A transformer's cover, 6 mm S235, must not bulge when an inner fault puts 0.35 bar under it. Two lengthwise stiffeners on its underside share the job, 1000 a year. Each supports a strip of cover about 210 wide.

Measure from the stiffener's middle and from the cover's underside. At each end, 418 from the middle, stands the face of a cross beam, 50 deep and welded to the cover. Openings in the cover begin 30 to one side. On the other side are the studs of a tap switch, as near as 9 to a stiffener's flank and with their tops 72 down. They are live at 10 kV, and 30 must stay clear between them and any earthed metal.

The space is filled with oil from below, and air has to find its way out across the stiffener. The oil reaches 100 °C.

The live studs set the depth. At 40 deep the rib's lower edge stays 32 above their tops. At 50 the shortest distance would be about 24, under the 30 required. With depth capped, the section is made up in thickness, 12.

The surge loads the rib with 0.035 x 210 x 836 = 6.1 kN. Taken as simply supported at both beams, it bends with 6.1 kN x 836 / 8 = 640 N·m. Welded to its strip of cover it has about 6900 mm³, so the stress is about 93 MPa.

It is laser-cut from S235 plate, as a flat outline that is welded to cover and beams. At 836 long it fits between the beams. Its upper corners are cut off by 10 to clear the welds between beam and cover. Two half-round notches of radius 10, each 209 from the middle, let the air through at the top, away from the middle where the bending is greatest.

The model, in OpenSCAD:

```openscad
// Cover rib.

$fn = 96;

SNIPE = 10;  // a rib's corner is cut off to clear a fold or a weld
BEAM_T = 10;
VENT_R = 10;
COVER_RIB_H = 40;  // shallow, to stand clear of the tap switch's studs
COVER_RIB_T = 12;
HANGER_X = 400;
BOSS_D = 36;
BEAM_X = HANGER_X + (BOSS_D + BEAM_T) / 2;

// A plate on edge under the cover; air escapes through its notches as the tank is filled.
module stiffener(points, thickness, vent_pitch, vents) {
    rotate([90, 0, 0])
        linear_extrude(height = thickness, center = true)
            difference() {
                polygon(points);
                for (i = [0 : vents - 1])
                    translate([(i - (vents - 1) / 2) * vent_pitch, 0])
                        circle(r = VENT_R);
            }
}

end = BEAM_X - BEAM_T / 2;

stiffener(
    [
        [SNIPE - end, 0],
        [-end, -SNIPE],
        [-end, -COVER_RIB_H],
        [end, -COVER_RIB_H],
        [end, -SNIPE],
        [end - SNIPE, 0]
    ],
    COVER_RIB_T, end, 2
);
```
